- The user turns this ring, in gloves, to set a hand pump's dose: 300° in 5° clicks, at most 0.4 N m.
- Heights from the underside of the housing's catch. The catch is 58 mm across and 3 mm high, on a 56 mm body. Above it the rim is 54.4 mm across, with a bore of 51.5 mm notched for the springs, and ends at 8.1 mm. A 50° lug on the rim, 58 mm across, serves as end stop.
- Rising carrier inside: up to 41.2 mm across, with a spiral staircase of 39.2 mm at the top. Treads are 5° wide and fall 1.315 mm each, clockwise from above; the first is at 4.8 mm with the pump down and starts 155° clockwise from the lug. They must stop against this ring. The neck above them is up to 35.6 mm across.
- Two opposite leaf springs: 57° long, 8.2 mm high, feet 23.2 mm from the axis, 0.8° free at each end.
- Scale ring under them: 46 mm bore, 5.4° keyway, top at -0.2 mm.
- Pusher: underside at 12.8 mm.
- 50 N pull; 15-40 °C; 10,000 a year.

A 50 N pull on the pump ends in this ring, which must still turn easily. It is moulded in PP, which gives enough to snap over the catch.

- **Hooks:** six, each 28° long, with ramps below to lead them on. They overlap the catch by 0.85 mm, on 71 mm² in all. The stop passes the pull on 19 mm from the axis, so the nearest hook takes the most. Even alone, on its 11.9 mm², it would see 50 / 11.9 = 4.2 N/mm²; PP yields at about 30. Their faces are square, so a pull does not spread them. Windows in the deck let blades of the mould form those faces.
- **Stop:** six steps hang from the deck and match the staircase. Each stands half over its tread, 2.5° from the riser, so small errors of angle do not make it catch. Six steps share the load on at least 7 mm²: about 7 N/mm² at most.
- **End rib:** 10° wide, so the travel is 360 - 50 - 10 = 300°.
- **Hub:** 46.4 mm across at the springs, with ribs that form their pockets and a key for the scale ring.
- **Grip:** 63 mm across, with grooves 0.4 mm deep. There 0.4 N m takes 0.4 / 0.0315 = 13 N.

The part in CadQuery (millimetres):

```python
"""Volume ring. Z = 0 is its lower edge, 3.2 mm below the underside of the housing's catch."""

from math import asin, cos, pi, radians, sin, tan
import cadquery as cq

DRAFT, SHUT_OFF = 0.5, 3.5  # degrees; SHUT_OFF: where the steel of a mould shuts on steel
BORE = 22
DOSE_STEP = 0.5
CLICK = 5  # degrees of the ring for one step
RISE = 1000 * DOSE_STEP / (pi / 4 * BORE**2)
FIELDS, GROOVES, GROOVE_DEPTH = 12, 6, 0.4  # knurl of the grip
HOUSING_R = 28
RIM_R = 27.2
CATCH_R = 29
CATCH_Z = 3.2
CATCH_H = 3
LUG_AT = 155
RING_R, RING_H, SHORT_FIELD = 31.5, 14.5, 10
RING_BORE_R, HUB_R, HUB_Z, RING_DECK = 21, 23.2, -8, 3
HOOKS, HOOK_ARC, HOOK_WINDOW_ARC, HOOK_PLAY = 6, 28, 31, 0.02
STOP_R = 18.1
STOP_Z = 8
STOP_STEPS = 6
STOP_LEAD = CLICK / 2
SCALE_R = 25.3
SCALE_TO = 3
KEY_ARC = 6
KEY_H = 2.5
LEAF_ARC = 57
LEAF_PLAY = 0.8


def turned(body, angles):
    """Copies of a body, turned about Z by each of the angles."""
    return body.newObject([body.rotate((0, 0, 0), (0, 0, 1), angle).val() for angle in angles])


def revolved(points, start=0, arc=360):
    """An outline of (r, z) turned about Z through arc degrees from start."""
    body = cq.Workplane("XZ").polyline(points).close().revolve(arc, (0, 0, 0), (0, 1, 0))
    return body.rotate((0, 0, 0), (0, 0, 1), start)


def sector(r0, r1, z0, z1, start=0, arc=360):
    return revolved([(r0, z0), (r1, z0), (r1, z1), (r0, z1)], start, arc)


def hanging_rib(r0, r1, z0, z1, start, arc, draft=2 * DRAFT):
    """A sector that narrows by the draft from z1 down to z0."""

    def outline(z, inset):
        inner, outer = r0 + inset, r1 - inset

        def at(r, side):  # side: -1 at the start of the arc, 0 in its middle, 1 at its end
            angle = radians(start + arc / 2) + side * (radians(arc / 2) - asin(inset / r))
            return r * cos(angle), r * sin(angle)

        return (
            cq.Workplane("XY", origin=(0, 0, z))
            .moveTo(*at(inner, -1))
            .lineTo(*at(outer, -1))
            .threePointArc(at(outer, 0), at(outer, 1))
            .lineTo(*at(inner, 1))
            .threePointArc(at(inner, 0), at(inner, -1))
            .close()
            .val()
        )

    foot = outline(z0, (z1 - z0) * tan(radians(draft)))
    return cq.Workplane(obj=cq.Solid.makeLoft([foot, outline(z1, 0)], True))


def vee(r, z0, z1, width, depth, lean=0):
    """A V-groove on +X with its root at r, opening outward (inward if depth is negative); lean moves its top outward."""
    points = [(r, 0, z0), (r + 1.1 * depth, -0.55 * width, z0), (r + 1.1 * depth, 0.55 * width, z0)]
    outline = cq.Wire.makePolygon([cq.Vector(*p) for p in points], close=True)
    height = z1 - z0
    return cq.Workplane(obj=cq.Solid.extrudeLinear(outline, [], cq.Vector(height * tan(radians(lean)), 0, height)))


def hook_windows():
    """Openings in the volume ring's deck, under the pusher, through which the mould forms the hooks' square faces"""
    hook = CATCH_Z - HOOK_PLAY
    window = hanging_rib(RIM_R + 0.1, RING_R, hook, RING_H, -HOOK_WINDOW_ARC / 2, HOOK_WINDOW_ARC, SHUT_OFF)
    window = window.intersect(revolved([(0, hook), (CATCH_R + 0.3, hook), (CATCH_R + 0.5, RING_H), (0, RING_H)]))
    return turned(window, [k * 360 / HOOKS for k in range(HOOKS)])


deck, skirt_r, bead_r = RING_H - RING_DECK, CATCH_R + 0.3, HOUSING_R + 0.15
ring = revolved([(skirt_r, 0), (RING_R, 0), (RING_R - 0.25, RING_H), (RING_BORE_R, RING_H), (RING_BORE_R + 0.2, HUB_Z),
                 (HUB_R - 0.8, HUB_Z), (HUB_R - 0.25, HUB_Z + 1), (HUB_R - 0.1, SCALE_TO), (HUB_R, deck),
                 (skirt_r - 0.12, deck)])
ring = ring.edges(cq.selectors.RadiusNthSelector(-2)).fillet(1.5)  # top of the grip
ring = ring.edges(cq.selectors.RadiusNthSelector(-1)).fillet(1)  # foot of the grip

# hooks under the housing's catch
hook = revolved([(skirt_r, 0), (skirt_r, CATCH_Z - HOOK_PLAY), (bead_r, CATCH_Z - HOOK_PLAY), (bead_r, 1.8)], -HOOK_ARC / 2, HOOK_ARC)
ring = ring.union(turned(hook, [k * 360 / HOOKS for k in range(HOOKS)]))
ring = ring.cut(hook_windows())

for f in range(FIELDS):  # every third field of the knurl is short
    foot = 1.2 if f % 3 else RING_H - SHORT_FIELD
    groove = vee(RING_R - GROOVE_DEPTH - foot * 0.25 / RING_H, foot, RING_H + 1, 1.1, GROOVE_DEPTH, lean=-1)
    ring = ring.cut(turned(groove, [360 / FIELDS * f + 2.4 * (g - (GROOVES - 1) / 2) for g in range(GROOVES)]))

# Stepped stop, end-stop rib, pockets of the detents and key of the scale ring
stop = hanging_rib(STOP_R - 0.1, HUB_R - 1, STOP_Z - (STOP_STEPS - 1) * RISE, RING_H, -STOP_STEPS * CLICK - STOP_LEAD, STOP_STEPS * CLICK)
for k in range(STOP_STEPS - 1):
    stop = stop.cut(sector(0, HUB_R, HUB_Z, STOP_Z - k * RISE, -(k + 1) * CLICK - STOP_LEAD, (k + 2) * CLICK))
ring = ring.union(stop)
ring = ring.union(sector(RIM_R + 0.2, skirt_r + 0.5, CATCH_Z + CATCH_H + 0.5, deck + 1, LUG_AT - 10, 10))
for at in (90, 270):
    for start in (at + LEAF_ARC / 2 + LEAF_PLAY, at - LEAF_ARC / 2 - LEAF_PLAY - 4):
        ring = ring.union(hanging_rib(HUB_R - 1, SCALE_R, SCALE_TO, deck + 0.5, start, 4))
ring = ring.union(hanging_rib(HUB_R - 1, SCALE_R, SCALE_TO - KEY_H, deck + 0.5, 180 - KEY_ARC / 2, KEY_ARC))

result = ring
```
